This is the moving strut of a wheelchair's lift actuator, pushed and pulled with up to 6 kN by a nut on a 16 mm screw that runs up inside it. It slides in a housing tube 41 mm square inside, with at least 1.3 mm left on every side for a guide, and must not turn. From its lower end, which sits on the nut's shoulder, the nut's 4 mm cross pins lie at 10 mm, 12.5 mm either side of the middle, and enter from two opposite sides; the upper eye's shoulder is at 332 mm, and its 4 mm pins lie at 320 mm, 9 mm either side of the middle, in the other two sides. Splashes reach it, and 600 are made a year.

A square tube keeps itself from turning, so no key is needed. I take 38 mm square 6061-T6 with 2 mm walls, which leaves 1.5 mm a side for the guide and plenty of room round the screw.

The section hardly works: 6 kN over the 249 mm² left beside the pin holes is 24 MPa. The pins set the wall. Four share the load at each end, so each bears with 1.5 kN on 4 × 2 mm, or 188 MPa against a yield of 240.

The tube is sawn to 332 mm and cross-drilled in a jig, two 4 mm holes through both walls at each end. The two pairs run at right angles to each other, as the nut and the eye ask. Anodising protects the sliding faces.

The model, in FreeCAD:

```python
"""Inner tube. It lies along X, with its lower end at x = 84 and its upper end at x = 416; the brief measures from the lower end."""

import FreeCAD as App
import Part
from FreeCAD import Vector

INNER, INNER_WALL, INNER_R, INNER_END = 38, 2, 3, 416
NUT_X = 72
NUT_FLANGE = 12
NUT_PIN = 94
NUT_PINS = (-12.5, 12.5)
RAM_CAP_PIN = INNER_END - 12
RAM_CAP_PINS = (-9, 9)


def rounded_bar(size, r, start, end):
    bar = Part.makeBox(end - start, size, size, Vector(start, -size / 2, -size / 2))
    edges = [e for e in bar.Edges if e.BoundBox.YLength < 0.01 and e.BoundBox.ZLength < 0.01]
    return bar.makeFillet(r, edges)


def square_tube(size, wall, r, start, end):
    return rounded_bar(size, r, start, end).cut(rounded_bar(size - 2 * wall, r - wall, start, end))


def bore(d, point, way):
    return Part.makeCylinder(d / 2, INNER + 2, point, way)


tube = square_tube(INNER, INNER_WALL, INNER_R, NUT_X + NUT_FLANGE, INNER_END)
low = -INNER / 2 - 1
pins = [bore(4, Vector(NUT_PIN, y, low), Vector(0, 0, 1)) for y in NUT_PINS]
pins += [bore(4, Vector(RAM_CAP_PIN, low, z), Vector(0, 1, 0)) for z in RAM_CAP_PINS]
for pin in pins:
    tube = tube.cut(pin)

result = tube
Part.show(result)
```
